- Holds the end of a rope's conduit in front of a winch drum, so that the conduit's push goes back into the winch and not into the cart.
- Datum: the motor's flange face and shaft axis; z along the shaft, y up.
- Two upright plates, each 20 mm thick, from z = 0 and z = 148. Their front edges are flat and have M8 threads at z = 10 and 158, at y = 1 and 37.
- The rope leaves the drum straight forward at z = 122, y = 19.
- The conduit's end fitting has an M12 × 1 thread, 20 mm long with its relief, under a 19 mm shoulder.
- Load: 2.63 kN along the rope's line, pushing toward the drum.
- Dry, indoors; 25 a year.

The conduit pushes toward the drum, so a bar laid across the front edges of both plates is pressed onto them. The screws only keep it in place, and the force returns to the shaft through the plates.

The fitting's thread sets the thickness at 20 mm, so that all of it is held. For bending, the load sits 112 mm from one support and 36 from the other: 2.63 kN × 112 × 36/148 = 72 N m. Through the threaded hole, the section is 48 × 20 mm, or 3,200 mm³, which gives 22 MPa. Plain 6061 is ample, and a milled block keeps the thread square to the seating face, so the rope doesn't rub on one side of the fitting.

The bar is 60 mm high and centred on the rope's line at y = 19, midway between the screws, so the push doesn't tilt it. It's 168 mm long, flush with the plates' outer faces. Four 9 mm holes take the M8 screws.

CAD program (build123d, mm):

```python
"""Anchor bar. x runs along the shaft from the motor's flange face (the brief's z) and y is up from the shaft's axis; z = 0 is the face that lies on the plates, and z points away from the drum."""

from build123d import *

SIDES = (-1, 1)  # below and above the rope's line
BRIDGE_H = 20
ROPE_D = 3
FERRULE_THREAD = 12
WINCH_T = 20
WINCH_SPAN = 148  # motor flange to the bearing plate's inner face
DRUM_D = 35
GROOVE_LEAD = 4.5
WRAPS = 4
KNOT_Z = 104
ROPE_Z = KNOT_Z + WRAPS * GROOVE_LEAD
ROPE_R = (DRUM_D + ROPE_D) / 2
BAR_H, BAR_PITCH = 60, 36
CLEAR = {2.5: 2.9, 3: 3.4, 4: 4.5, 5: 5.5, 6: 6.6, 8: 9, 12: 13.5}


def rounded(points, radius):
    """A polygon with rounded corners."""
    face = Face(Wire.make_polygon(points))
    return face.fillet_2d(radius, face.vertices())


def patch(x, y, radius=0):
    """A rectangle from its two spans."""
    corners = [(x[0], y[0]), (x[1], y[0]), (x[1], y[1]), (x[0], y[1])]
    return rounded(corners, radius) if radius else Face(Wire.make_polygon(corners))


BAR_SCREWS = [(z, ROPE_R + s * BAR_PITCH / 2) for z in (WINCH_T / 2, WINCH_SPAN + WINCH_T / 2) for s in SIDES]
x = (0, WINCH_SPAN + WINCH_T)
y = (ROPE_R - BAR_H / 2, ROPE_R + BAR_H / 2)
thickness = BRIDGE_H
holes = [(CLEAR[8], BAR_SCREWS), (FERRULE_THREAD, [(ROPE_Z, ROPE_R)])]
radius = 3

with BuildPart() as panel:
    with BuildSketch():
        add(patch(x, y, radius))
        for d, places in holes:
            with Locations(*places):
                Circle(d / 2, mode=Mode.SUBTRACT)
    extrude(amount=thickness)

result = panel.part
```
